The open front of a robot's beam has to be covered between two long slots, through which the fingers of a travelling carriage reach the head. Heights are from the beam's underside: the fingers are 7 mm high, with their middles at 17 and 93. The cover hangs between two end caps, 569.6 mm apart inside, whose flanges lie over its face; they have 3.4 mm holes at 272 mm either side of the middle, at heights 35 and 70, for M3 screws from the front. Behind the flanges' rear face the carriage, with the sensor's vane on it, passes at 3.7 mm, and ahead of it the head passes at 3.8 mm. It keeps falling dirt and fingertips off the guides and carries no load.

With 7.5 mm between carriage and head, only a flat plate fits. I take 3 mm aluminium 5052, laser-cut, tapped and painted. Three millimetres hold six turns of an M3 thread, so no nuts are needed behind, and 0.7 mm stays free in front of the carriage's vane.

The plate reaches from 21.5 to 88.5 mm in height, which leaves each finger 1 mm. At 566.6 mm long it has 1.5 mm to spare at either end. It stands on edge, so its own weight doesn't bow it towards the carriage. A push does: over the 544 mm between the screws, about 2 N in the middle closes the 0.7 mm gap. The strip keeps dirt out, but it is no handhold.

The part in FreeCAD (millimetres):

```python
"""Beam strip, lying on its back: x runs along the beam from its middle, y is the height over the beam's underside, and z = 0 is the front face, on which the end caps' flanges lie."""

import FreeCAD as App
import Part
from FreeCAD import Vector

SHEET_T = 1.2  # the end caps' sheet; their bends have this inner radius too
BEAM_HALF = 286
BEAM_END = BEAM_HALF - SHEET_T
BEAM_SLOTS = (17, 93)
SLOT_H = 9
STRIP_3 = 3
STRIP_SCREWS = (272, (35, 70))


def grid(xs, ys):
    return [(x, y) for x in xs for y in ys]


def pair(half, middle=0):
    return (middle - half, middle + half)


def block(x, y, z):
    return Part.makeBox(x[1] - x[0], y[1] - y[0], z[1] - z[0], Vector(x[0], y[0], z[0]))


STRIP_SPAN_Y = (BEAM_SLOTS[0] + SLOT_H / 2, BEAM_SLOTS[1] - SLOT_H / 2)

cover = block(pair(BEAM_END - 1.5), STRIP_SPAN_Y, (-STRIP_3, 0))
holes = [
    Part.makeCylinder(3 / 2, STRIP_3, Vector(x, y, -STRIP_3))
    for x, y in grid(pair(STRIP_SCREWS[0]), STRIP_SCREWS[1])
]
cover = cover.cut(holes)

result = cover
Part.show(result)
```
